This cover closes an air regulator and carries its setting screw. From the body's top face, which has an M28 x 1 thread 9.5 mm deep, it must press a 22.2 to 26.6 mm ring over the diaphragm's rim at 8.8 mm depth, guide a spring 13 mm across, and stop the diaphragm's 17 mm plate at 7.2 mm depth. An M6 nut, 10 mm across flats and 5.2 mm high, sits with its underside 20 mm above the face and takes up to 190 N upward; a 9 mm clip goes onto the screw just under it from the side, and the screw's head stops 28 mm above the face. A knob with a 25 mm bore slides down over it to 4.5 mm above the face; 50,000 a year, and 380 N on the thread if the valve sticks open at 10 bar.

The rim's squeeze mustn't depend on the fitter, so a 30 mm octagonal flange lands on the body's face just as the foot reaches 8.8 mm depth.

Inside, three ribs guide the spring, and their lower ends stop the plate. A hexagonal pocket keeps the nut from turning. Its roof takes 190 N at about 4.3 MPa. A window 10.5 mm wide and 2 mm high under the nut lets the clip in and vents the spring's chamber. The knob covers it later.

The barrel is 24 mm across, so the knob slides over it, with 2.8 mm walls.

Glass-filled nylon 6 is stiff enough, and moulding gives ribs, pocket and window in one piece. The M28 thread is cut afterwards. At 380 N its shear is about 2 MPa.

CAD program (FreeCAD, mm):

```python
"""Bonnet. z points up, toward the knob; the body's top face lies at z = 23.5 (REG_TOP)."""

import math
import FreeCAD as App
import Part
from FreeCAD import Vector

M6, M28 = 6, 28
PITCH = 1
RELIEF = 2  # width of a thread's relief
REG_TOP = 23.5
LEDGE = 12.5
WELL_D = 22
REG_RISE = 0.8
SQUEEZED = 1.2
SLIP_RING_THICK = 1
PLATE_T = 1.5
PLATE_Z = 14
BONNET_D, BONNET_CEILING, BONNET_TOP, BONNET_WALL, BONNET_AF, BONNET_FLANGE = 24, 43.5, 51.5, 2.8, 30, 3
BONNET_FOOT, BONNET_THREAD = LEDGE + SQUEEZED + SLIP_RING_THICK, REG_TOP - 7.5
BONNET_BOSS, BONNET_RIB, BONNET_WINDOW, NUT_AF, NUT_H = 16, 7, (10.5, 2), 10, 5.2  # for an ISO 4032 M6 nut


def polygon(points):
    return Part.makePolygon(points + points[:1])


def turned(*corners):
    """Revolves the half section with these (diameter, z) corners."""
    section = Part.Face(polygon([Vector(d / 2, 0, z) for d, z in corners]))
    return section.revolve(Vector(0, 0, 0), Vector(0, 0, 1), 360)


def tapered_prism(sides, across_flats, z, height, taper, first_corner=0):
    """Stands a regular prism on z, its sides leaning inward by taper; angles in degrees."""
    rings = []
    for rise in (0, height):
        radius = (across_flats / 2 - rise * math.tan(math.radians(taper))) / math.cos(math.pi / sides)
        angles = [math.radians(first_corner + 360 * i / sides) for i in range(sides)]
        rings.append([Vector(radius * math.cos(a), radius * math.sin(a), z + rise) for a in angles])
    low, high = rings
    outlines = [low[::-1], high]
    outlines += [[low[i - 1], low[i], high[i], high[i - 1]] for i in range(sides)]
    return Part.makeSolid(Part.makeShell([Part.Face(polygon(outline)) for outline in outlines]))


def bonnet_window():
    """Vents the bonnet, and lets the E-ring in before the knob covers it."""
    width, height = BONNET_WINDOW
    growth = 2 * BONNET_D * math.tan(math.radians(1))
    middle = BONNET_CEILING - height / 2
    wires = []
    for x, w, h in [(-BONNET_RIB, width, height), (-BONNET_RIB - BONNET_D, width + growth, height + growth)]:
        wires.append(polygon([
            Vector(x, -w / 2, middle - h / 2), Vector(x, w / 2, middle - h / 2),
            Vector(x, w / 2, middle + h / 2), Vector(x, -w / 2, middle + h / 2),
        ]))
    return Part.makeLoft(wires, True)


# Its thread is cut after moulding
foot, flange, bore, stop = BONNET_FOOT, REG_TOP + BONNET_FLANGE, BONNET_D - 2 * BONNET_WALL, PLATE_Z + PLATE_T + REG_RISE
root, relief = M28 - 1.4 * PITCH, REG_TOP - RELIEF

bonnet = turned(
    (0, foot), (root, foot), (root, BONNET_THREAD),
    (M28, BONNET_THREAD + 0.7 * PITCH), (M28, relief), (root, relief), (root, REG_TOP),
    (BONNET_D, REG_TOP), (BONNET_D, flange), (BONNET_D - 1, BONNET_CEILING + 1.5),
    (BONNET_D - 3.5, BONNET_CEILING + BONNET_WALL), (BONNET_BOSS + 0.3, BONNET_CEILING + BONNET_WALL),
    (BONNET_BOSS, BONNET_TOP), (0, BONNET_TOP),
)
bonnet = bonnet.fuse(tapered_prism(8, BONNET_AF, REG_TOP, BONNET_FLANGE, 1, first_corner=22.5))
bonnet = bonnet.cut(
    turned((0, foot), (WELL_D, foot), (WELL_D - 0.4, REG_TOP), (bore, flange + 1), (bore - 1, BONNET_CEILING), (0, BONNET_CEILING))
)

# ribs that guide the spring and stop the diaphragm's plate
ends = [(BONNET_RIB + 0.3, WELL_D / 2 + 0.6, 0.8, stop), (BONNET_RIB, bore / 2 + 0.6, 1.1, BONNET_CEILING)]
rib = Part.makeLoft([
    polygon([Vector(r, -w, z), Vector(r2, -w, z), Vector(r2, w, z), Vector(r, w, z)])
    for r, r2, w, z in ends
], True)
for angle in (0, 120, 240):
    bonnet = bonnet.fuse(rib.rotated(Vector(0, 0, 0), Vector(0, 0, 1), angle))

# the nut's pocket
bonnet = bonnet.cut(tapered_prism(6, NUT_AF + 0.3, BONNET_CEILING, NUT_H, 0.6))
bonnet = bonnet.cut(Part.makeCylinder((M6 + 0.5) / 2, BONNET_TOP - BONNET_CEILING, Vector(0, 0, BONNET_CEILING)))
bonnet = bonnet.cut(bonnet_window())

result = bonnet.removeSplitter()
Part.show(result)
```
